A sheet guard, 1.5 mm thick and about 13 kg, covers the chain drive of a wine press. Two posts hold its lower part off the steel plate that carries the gearbox, 40 posts a year in all.

From the gearbox plate's face, the inner face of the guard lies 108.5 mm away. Each post stands square on that plate, behind a 9 mm hole in the guard, and the guard must come off with a spanner from outside. Besides half of the guard's weight, reckon with a knock of 300 N sideways at the guard. The space is damp and gets splashed with oil and wash water.

A plain round post, 108.5 mm long, sets the distance by its own length, so nothing has to be adjusted when the guard goes back on. It is sawn from 25 mm stainless 304 bar, faced and tapped on the lathe, and welded to the plate by its blind end.

Bending is slight. The guard's share of 64 N and the 300 N knock, at 108.5 mm, make 39,500 N·mm, or 26 MPa in a 25 mm bar. The diameter also gives the sheet a broad seat round its 9 mm hole.

The free end has an M8 thread in a hole 22 mm deep. An M8 × 16 bolt passes the 1.5 mm sheet and still finds 14.5 mm of depth, so it clamps the guard before it could touch the bottom.

The model, in CadQuery:

```python
"""Chain guard post. z = 0 at the threaded end, against the guard; the gearbox plate's face lies at z = -108.5."""

import cadquery as cq

SKIRT_END = 2272
RAIL_X = 2380
RAIL_W = 60
MOTOR_PLATE_X = RAIL_X - RAIL_W / 2

CHAIN_GUARD_X = SKIRT_END - 32

result = (
    cq.Workplane("XY")
    .circle(12.5)
    .extrude(-(MOTOR_PLATE_X - CHAIN_GUARD_X - 1.5))
    .cut(cq.Workplane("XY").circle(8 / 2).extrude(-22))  # M8
)
```
